Gears, motor and circuit board in a robot's wrist are reached by taking this part off the housing's open side. From the pitch axis (x forward, z up), the open face is bounded by a 48 mm radius round the axis at the rear, x 146 in front, a top at z 57 that drops to 48 beyond x 80, and an underside that slopes from z −27 in front down to the radius; its M3 threads are at (27, 50.5), (57, 50.5), (40, −35), (138.5, 30), (138.5, −18) and (−40.5, 0). A motor plate stands 2.5 mm out of that face at x 90 to 98, z 8 to 44, and the 32 mm motor behind it 2.1 mm; the wrist works in rain and brushes against things, and 100 lids are needed a year.

A flat sheet would be cheapest, but it would hit the motor plate by 2.5 mm. So the lid is a shallow tray, milled from both sides of a 6061 plate to a height of 8 mm.

Its inside is hollowed 4 mm deep, which clears the plate by 1.5 mm and the motor by 1.9. Beyond x 80 the hollow's edge lies at z 44.5, which leaves 3.5 mm of rim. With the edge at z 44, level with the plate's top, only the plate's rounded corner, 3 mm in radius, would leave 0.04 mm at the rim; the screw holes let the lid sit 0.2 mm lower, so it could catch on the plate. At z 44.5 the gap is 0.54 mm, and 0.34 with the lid at its lowest. A round pocket, 70 mm across at the pitch axis, goes 1.5 mm deeper and leaves 2.5 mm of wall.

The rim follows the housing's outline and is 2.5 mm wide at the rounded rear, for a bead of sealant. At the six screws the full thickness remains: heads sink 3.5 mm, so nothing stands out to catch, and 4.5 mm of metal stays under them.

The outer edge has a 3 mm chamfer. Four grooves, 2.5 mm deep, cross the outside and leave 1.5 mm of wall. That is the floor's thinnest place, and it carries no joint load. Only beside the counterbores is the metal thinner: 0.6 mm from corner to corner between the front two and the hollow, and 0.4 mm at the outer face between the top two and the chamfer. The screws press on the 4.5 mm under their heads, not on these edges.

The part in build123d (millimetres):

```python
"""Wrist lid. The origin is on the pitch axis, which runs along y; the housing's open face is at y -36 and the lid's outside at y -44."""

import math
from build123d import *

WALL = 2.5
ACCESSORY_SCREWS = (-15, 15)
WRIST_R = 48
WRIST_HALF_W = 44
WRIST_SPLIT = -36
WRIST_FRONT = 146
WRIST_TOP = 57
LOUVRE_ZS, WRIST_RAIL_X = (31, 19.5, 8, -3.5), 42
WRIST_RIBS = [(WRIST_RAIL_X + x, 50.5) for x in ACCESSORY_SCREWS] + [(40, -35)]
WRIST_LID_SCREWS = [*WRIST_RIBS, (138.5, 30), (138.5, -18), (-40.5, 0)]
CLEARANCE = {2.5: 2.9, 3: 3.4, 4: 4.5, 5: 5.5, 6: 6.6, 8: 9}
COUNTERBORE = {2.5: 5.2, 3: 6.2, 4: 7.8, 5: 9.5, 6: 11, 8: 14}
X = Vector(1, 0, 0)
Y = Vector(0, 1, 0)
Z = Vector(0, 0, 1)
CENTRE = [(0, 0)]
SKETCH_PLANES = {"x": (Plane.YZ, X), "y": (Plane.XZ, Y), "z": (Plane.XY, Z)}


def polar(r, angle, about=(0, 0)):
    return about[0] + r * math.cos(math.radians(angle)), about[1] + r * math.sin(math.radians(angle))


def discs(d, points=CENTRE):
    with BuildSketch() as sketch:
        with Locations(*points):
            Circle(d / 2)
    return sketch.sketch


def rect(x0, x1, y0, y1, r=0):
    return outline([(x0, y0), (x1, y0), (x1, y1), (x0, y1)], r)


def slot(a, b, width):
    """A bar with round ends, from centre a to centre b."""
    with BuildSketch() as sketch:
        with Locations(((a[0] + b[0]) / 2, (a[1] + b[1]) / 2)):
            SlotCenterToCenter(math.dist(a, b), width, rotation=math.degrees(math.atan2(b[1] - a[1], b[0] - a[0])))
    return sketch.sketch


def outline(points, r=0):
    """A polygon with rounded corners; a point's third number is its own radius."""
    area = sum(a[0] * b[1] - a[1] * b[0] for a, b in zip(points, points[1:] + points[:1]))
    corners = [(Vector(p[:2]), p[2] if len(p) > 2 else r) for p in (points if area > 0 else points[::-1])]
    with BuildSketch() as sketch:
        Polygon(*[at for at, _ in corners], align=None)
        for radius in sorted({radius for _, radius in corners if radius}):
            fillet([v for v in sketch.vertices() if any(own == radius and (Vector(v) - at).length < 1e-4 for at, own in corners)], radius)
    return sketch.sketch


def blended(shape, r, hollow=True):
    """The sketch with its hollow corners rounded, or else its outer ones."""
    face, corners = shape.face(), []
    for corner in face.outer_wire().vertices():
        at = Vector(corner)
        ways = [(e % t) * (1 - 2 * t) for e in face.outer_wire().edges() for t in (0, 1) if (e @ t - at).length < 1e-4]
        if (between := ways[0] + ways[1]).length > 0.05 and face.is_inside(at + between.normalized() * 0.05) != hollow:
            corners.append(corner)
    return Sketch([face.fillet_2d(r, corners)])


def laid(sketch, level, axis="z"):
    """The sketch across an axis. Its coordinates are (y, z) across x, (x, z) across y and (x, y) across z."""
    plane, way = SKETCH_PLANES[axis]
    return Pos(way * level) * plane.location * sketch


def pad(sketch, start, end, axis="z", mode=Mode.ADD):
    extrude(laid(sketch, min(start, end), axis), amount=abs(end - start), dir=SKETCH_PLANES[axis][1], mode=mode)


def pocket(sketch, start, end, axis="z"):
    pad(sketch, start, end, axis, Mode.SUBTRACT)


def holes(points, d, start, end, axis="z"):
    pocket(discs(d, points), start, end, axis)


def counterbores(points, m, face, seat, end, axis="z"):
    """Holes for cap screws whose heads sink from face to seat."""
    holes(points, COUNTERBORE[m], face, seat, axis)
    holes(points, CLEARANCE[m], seat, end, axis)


def rim(part, axis, level):
    """The outer edges of the flat faces at that level."""
    return [e for face in part.faces().filter_by(axis).filter_by_position(axis, level - 0.01, level + 0.01) for e in face.outer_wire().edges()]


def wrist_profile():
    body = outline([(-10, 0), (-28, 33), (-8, WRIST_TOP, 6), (71, WRIST_TOP, 6), (80, WRIST_R, 10), (134, WRIST_R, 8), (WRIST_FRONT, 40, 6),
                    (WRIST_FRONT, -27, 6), polar(WRIST_R, -81.5)])
    return blended(body + discs(2 * WRIST_R), 10)


def wrist_skin():
    with BuildPart() as skin:
        pad(wrist_profile(), -WRIST_HALF_W, WRIST_HALF_W, "y")
        chamfer(rim(skin, Axis.Y, -WRIST_HALF_W) + rim(skin, Axis.Y, WRIST_HALF_W), 3)
        for side in (-1, 1):
            for k, z in enumerate(LOUVRE_ZS):
                pocket(slot((52 + 2 * k, z), (96 + 2 * k, z), 5), side * (WRIST_HALF_W - 2.5), side * WRIST_HALF_W, "y")
    return skin.part


def milled(room, r):
    """What a cutter of that radius reaches of a room."""
    return Sketch([Face(room.face().outer_wire().offset_2d(-r).offset_2d(r))])


def with_bosses(room, bosses, width, r):
    """The room inside a shell, less bosses of (centre, a point in the wall)."""
    return milled(room - [slot(at, wall, width) for at, wall in bosses], r)


def wrist_room(start=-WRIST_R, posts=(), edge=WRIST_R - 4):
    inside = WRIST_R - WALL
    room = discs(2 * inside) + outline([(-25, 32.5), (-7, WRIST_TOP - 3), (69.5, WRIST_TOP - 3), (79.5, edge), (135, edge), (135, -26), polar(inside, -81.5)])
    ribs = [((x, z), (x, 4 * z)) for x, z in [*WRIST_RIBS, *posts]]
    return with_bosses(room & rect(start, WRIST_FRONT, -WRIST_TOP, WRIST_TOP), ribs + [((-40.5, 0), (-60, 0))], 8.5, 8.2)


with BuildPart() as lid:
    add(wrist_skin())
    pocket(rect(-60, 160, -70, 70), WRIST_SPLIT, WRIST_HALF_W, "y")
    pocket(wrist_room(edge=WRIST_R - 3.5), WRIST_SPLIT - 4, WRIST_SPLIT, "y")  # its edge lies 0.5 above the motor plate's top
    pocket(discs(70), WALL - WRIST_HALF_W, WRIST_SPLIT, "y")
    counterbores(WRIST_LID_SCREWS, 3, -WRIST_HALF_W, WRIST_SPLIT - 4.5, WRIST_SPLIT, "y")

result = lid.part
```
